Design the shaft that turns a hand lever's pull into the push of a press ram. Distances along the shaft run from the ram's centre plane.
- Rack: module 2.5, 20°, 25 mm wide, pitch line 15.5 mm from the shaft's axis. Force along it 9.81 kN.
- Torque at that force, with 15% losses: at most 165 N m.
- Bores: 22 mm from 14 to 41 mm on the far side; 36 mm from that 14 mm step through to 50 mm on the lever side, where the shaft enters.
- Lever: a 16 mm round bar that slides across the axis at 107 mm, clamped by an M8 x 15 stud along the axis.
- Far end: stands 19 mm out of its bore and takes a 22 mm collar, held by an M6 set screw.
- Oil reaches the bores at 35 mm on the far side and 42 mm on the lever side.
- Yearly need: 3,000.

Torque settles the tooth count. Twelve teeth, pitch radius 15 mm, need 173 N m; eleven, at 13.75 mm, need 159. To meet the rack's pitch line the eleven teeth are shifted by 0.7 module, well past the 0.36 that avoids undercut. I top them to 34.75 mm so that they pass the 36 mm bore.

Hub, journals and teeth are one piece of 42CrMo4, so no key carries the torque. It is turned, hobbed, hardened on the teeth and ground on the journals. Beyond the teeth the shaft drops to a 24 mm neck, just under the 24.75 mm root circle, so the hob runs out freely. At 159 N m the neck sees 59 N/mm² of shear.

The journals are 0.06 mm under their bores, each with an oil groove. The hub is 35 mm thick with a 16.2 mm cross hole, countersunk at both mouths, and M8 tapped from its end. A 6 mm keyway gives the collar's screw a flat floor.

The part in CadQuery (millimetres):

```python
"""Pinion shaft. Along z, with the keyway on +x."""

from math import acos, asin, atan, cos, hypot, pi, radians, sin, sqrt, tan
import cadquery as cq

M8 = 8
CHAMFER = 1
MODULE, PRESSURE_ANGLE, ROOT_R = 2.5, 20, 0.9
TEETH, SHIFT, TOPPING, BACKLASH = 11, 0.7, 0.25, 0.2  # shift and topping in modules
PITCH, PITCH_R = pi * MODULE, MODULE * TEETH / 2
TIP_R = PITCH_R + (1 + SHIFT - TOPPING) * MODULE
RAM_Z = 249
PINION_Z = 239
COLLAR_BOSS_D, COLLAR_BOSS_Y, LEVER_BOSS_D, LEVER_BOSS_Y = 44, -41, 52, 50
SMALL_BORE, LARGE_BORE, SHOULDER_Y = 22, 36, -14
OIL_GROOVE = 0.5
OILERS = [(-35, COLLAR_BOSS_D / 2), (42, LEVER_BOSS_D / 2)]  # place along the shaft, z here, and height above its axis
JOURNAL_PLAY, END_PLAY = 0.06, 0.15
TEETH_Y, NECK_D, NECK_R, JOURNAL_Y = (SHOULDER_Y + END_PLAY, 14), 24, 1.5, 33  # run-outs for hob and grinding wheel
HUB_D, HUB_END, LEVER_Y = 35, 127, 107  # the hub's length leaves 25 for the fingers between lever and base
LEVER_HOLE, LEVER_SINK_D = 16.2, 21.5
COLLAR_L = 19
SHAFT_END = COLLAR_BOSS_Y - COLLAR_L
KEY_W, KEY_DEPTH, KEY_L, KEY_ANGLE = 6.05, 3.5, 17, 28  # DIN 6885 keyway, 6 D10
CENTRE_D = 6  # 60 degree centre hole
CENTRE_DEPTH = CENTRE_D / 2 / tan(radians(30))
LEVER_ANGLE = 50
MM_PER_DEGREE = radians(PITCH_R)
TOOTH_ANGLE = (RAM_Z - PINION_Z) / MM_PER_DEGREE  # of the tooth that belongs in the rack's middle gap


def polar(r, angle):
    return r * cos(angle), r * sin(angle)


def pinion_gap():
    """The gap between two involute teeth, centred on +x."""
    alpha = radians(PRESSURE_ANGLE)
    base_r, root_r = PITCH_R * cos(alpha), PITCH_R + (SHIFT - 1.25) * MODULE
    half = (PITCH / 2 + 2 * SHIFT * MODULE * tan(alpha) - BACKLASH) / (2 * PITCH_R) + tan(alpha) - alpha
    first, last = (tan(acos(base_r / r)) for r in (root_r + ROOT_R, TIP_R))
    rolls = [first + (last - first) * k / 6 for k in range(7)]
    angles = [half - t + atan(t) - pi / TEETH for t in rolls]
    flank = [polar(base_r * hypot(1, t), a) for t, a in zip(rolls, angles)]

    # the root fillet runs from the radial foot of the flank to the root circle
    foot = polar(sqrt((root_r + ROOT_R) ** 2 - ROOT_R**2), angles[0])
    root = polar(root_r, angles[0] + asin(ROOT_R / (root_r + ROOT_R)))
    outside = polar(TIP_R + 1, angles[-1])
    return (
        cq.Workplane("XY", origin=(0, 0, TEETH_Y[0]))
        .moveTo(*outside)
        .lineTo(*flank[-1])
        .spline(flank[-2::-1], includeCurrent=True)
        .lineTo(*foot)
        .tangentArcPoint(root, relative=False)
        .threePointArc((root_r, 0), (root[0], -root[1]))
        .tangentArcPoint((foot[0], -foot[1]), relative=False)
        .lineTo(flank[0][0], -flank[0][1])
        .spline([(x, -y) for x, y in flank[1:]], includeCurrent=True)
        .lineTo(outside[0], -outside[1])
        .close()
        .extrude(TEETH_Y[1] - TEETH_Y[0])
    )


def shaft_profile():
    """Radius and z of the turned shaft: small journal, gear blank, neck, large journal and hub."""
    small, large, c = (SMALL_BORE - JOURNAL_PLAY) / 2, (LARGE_BORE - JOURNAL_PLAY) / 2, CHAMFER
    neck, hub, step = NECK_D / 2, HUB_D / 2, LEVER_BOSS_Y
    return [(small - c, SHAFT_END), (small, SHAFT_END + c), (small, TEETH_Y[0]), (TIP_R - c, TEETH_Y[0]), (TIP_R, TEETH_Y[0] + c),
            (TIP_R, TEETH_Y[1]), (neck, TEETH_Y[1]), (neck, JOURNAL_Y), (large - c, JOURNAL_Y), (large, JOURNAL_Y + c),
            (large, step - large + hub), (hub, step), (hub, HUB_END - c), (hub - c, HUB_END)]


# turned shaft with its run-out and oil grooves
outline = shaft_profile() + [(0, HUB_END), (0, SHAFT_END + CENTRE_DEPTH), (CENTRE_D / 2, SHAFT_END)]
grooves = [((SMALL_BORE - JOURNAL_PLAY) / 2, TEETH_Y[0] - NECK_R)]
for bore, (y, _) in zip((SMALL_BORE, LARGE_BORE), OILERS):
    grooves.append(((bore - JOURNAL_PLAY) / 2 + NECK_R - OIL_GROOVE, y))
neck_corners = cq.selectors.BoxSelector(
    (NECK_D / 2 - 0.01, TEETH_Y[1] - 1, -1), (NECK_D / 2 + 0.01, JOURNAL_Y + 1, 1)
)
section = (
    cq.Sketch()
    .polygon(outline + outline[:1])
    .vertices(neck_corners)
    .fillet(NECK_R)
    .reset()
    .push(grooves)
    .circle(NECK_R, mode="s")
    .reset()
)
shaft = cq.Workplane("XZ").placeSketch(section).revolve(360, (0, 0, 0), (0, 1, 0))

# pinion
gap = pinion_gap()
for k in range(TEETH):
    angle = KEY_ANGLE - TOOTH_ANGLE + (k + 0.5) * 360 / TEETH
    shaft = shaft.cut(gap.rotate((0, 0, 0), (0, 0, 1), angle))

# keyway
keyway = (
    cq.Workplane("YZ", origin=(SMALL_BORE / 2 - KEY_DEPTH, 0, SHAFT_END))
    .slot2D(2 * KEY_L, KEY_W, 90)
    .extrude(KEY_DEPTH)
)
shaft = shaft.cut(keyway)

# lever hole, countersunk on both sides
for angle in (KEY_ANGLE - LEVER_ANGLE, KEY_ANGLE - LEVER_ANGLE + 180):
    x, y = polar(1, radians(angle))
    side = cq.Plane(origin=(HUB_D / 2 * x, HUB_D / 2 * y, LEVER_Y), xDir=(0, 0, 1), normal=(x, y, 0))
    shaft = (
        shaft.copyWorkplane(cq.Workplane(side))
        .pushPoints([(0, 0)])
        .cskHole(LEVER_HOLE, LEVER_SINK_D, 90, depth=HUB_D)
    )

# screw hole in the hub's end
shaft = (
    shaft.copyWorkplane(cq.Workplane("XY", origin=(0, 0, HUB_END)))
    .pushPoints([(0, 0)])
    .cskHole(M8, M8 + 1, 90, depth=HUB_END - LEVER_Y)
)

result = shaft
```
